Three small servo motors on each welding robot have their resolver and plug sockets on the rear end, and each needs a cover over them. The motor's end is 74 mm square, less a pocket at each corner through which the mounting screws go in from behind: 13 mm wide, widening outward, and beginning 33.5 mm from the centre on the diagonal. From the centre of the end, two M4 threads lie 29 mm to either side; the resolver stands 17 mm high in the middle, and the plugs point toward one of the two sides without a thread. There the leads leave through a rubber grommet with a groove for a wall, 40 mm wide at the motor's face, 18 mm high, with sides leaning in by 5°. Plugs and bent leads need some 15 mm of free height above the resolver. The motor's end may reach 90 °C, and spatter falls on it. That makes 3,000 a year.

Three alike on every robot is the case for a mould, since a casting would need machining and painting each time. Glass-filled PA6 stands 90 °C and stray spatter, and it comes out in the robot's colour.

The cap is 76 mm square, 1 mm over the motor all round, and 35 mm high with 3 mm walls, which leaves 15 mm above the resolver. Sides have 1.5° of draft.

The screws sit in two hollow posts that reach down to the motor's face. Each head rests on a 3 mm floor at the bottom, so a short M4x12 does, and tightening squeezes 3 mm of plastic instead of pulling the roof down.

The grommet's notch is open at the rim, so the cap slides over grommet and leads after wiring, and the mould needs no side core through a closed wall.

A round wall in each corner, from the roof down to the motor's face, shuts the screw pockets off from the plugs. The cap's room reaches 43.3 mm from the centre on the diagonal and the pockets begin at 33.5 mm, so without these walls there would be four holes of about 10 x 14 mm where spatter and dust get in. The walls are 1.7 mm thick at the foot, cover the motor's face for at least 1 mm beside each pocket and stay clear of the grommet. The hollows behind them open downward like the room, so the same half of the mould forms both.

The model, in CadQuery:

```python
"""Motor cap. Moulded end cap of a wrist motor, with a notch for the grommet."""

from math import cos, radians, sin, tan
import cadquery as cq


def polar(radius, angle):
    return radius * cos(radians(angle)), radius * sin(radians(angle))


DRAFT = 1.5
SMALL_SIDE = 74
CAP_HEIGHT = 35
CAP_SCREWS = [(0, 29), (0, -29)]


def slab(side, radius, height, edge):
    """A rounded square extruded up from z = 0, with draft toward its top and a radius on the edge there."""
    outline = cq.Sketch().rect(side, side).vertices().fillet(radius)
    return (
        cq.Workplane("XY")
        .placeSketch(outline)
        .extrude(height, taper=DRAFT)
        .faces(">Z")
        .edges()
        .fillet(edge)
    )


def bosses(points, radius, start, end, draft=1):
    """Round bosses along z, with draft toward their end."""
    length = abs(end - start)
    way = cq.Vector(0, 0, 1 if end > start else -1)
    boss = cq.Solid.makeCone(
        radius, radius - length * tan(radians(draft)), length, cq.Vector(0, 0, start), way
    )
    return cq.Workplane("XY").pushPoints(points).eachpoint(lambda loc: boss.moved(loc))


CAP_SIDE = SMALL_SIDE + 2
CAP_CORNER = 18
CAP_NOTCH = (40, 18, 85)
CAP_POCKETS = [polar(40, a) for a in (45, 135, 225, 315)]  # the motor's screw pockets, which are open at its end


def cap_body():
    return slab(CAP_SIDE, CAP_CORNER, CAP_HEIGHT, 6)


def cap_room():
    """The room over resolver and plugs, and walled off from it a hollow over each screw pocket."""
    walls = bosses(CAP_POCKETS, 8.8, CAP_HEIGHT - 2.5, 0)
    hollows = bosses(CAP_POCKETS, 6.5, 0, CAP_HEIGHT)
    room = slab(CAP_SIDE - 2 * 3, CAP_CORNER - 3, CAP_HEIGHT - 3, 3)
    for wall, hollow in zip(walls.vals(), hollows.vals()):
        room = room.cut(cq.Workplane(obj=wall.cut(hollow)))
    return room


width, height, angle = CAP_NOTCH
top = width / 2 - height / tan(radians(angle))
notch = (
    cq.Workplane("YZ", origin=(SMALL_SIDE / 2 - 7, 0, 0))
    .polyline([(-width / 2, 0), (width / 2, 0), (top, height), (-top, height)])
    .close()
    .extrude(10)
)

result = (
    cap_body()
    .cut(cap_room())
    .union(bosses(CAP_SCREWS, 7.5, CAP_HEIGHT - 2.5, 0))
    .cut(bosses(CAP_SCREWS, 4.8, CAP_HEIGHT, 3))
    .cut(bosses(CAP_SCREWS, 2.3, 3, 0))
    .cut(notch)
)
```
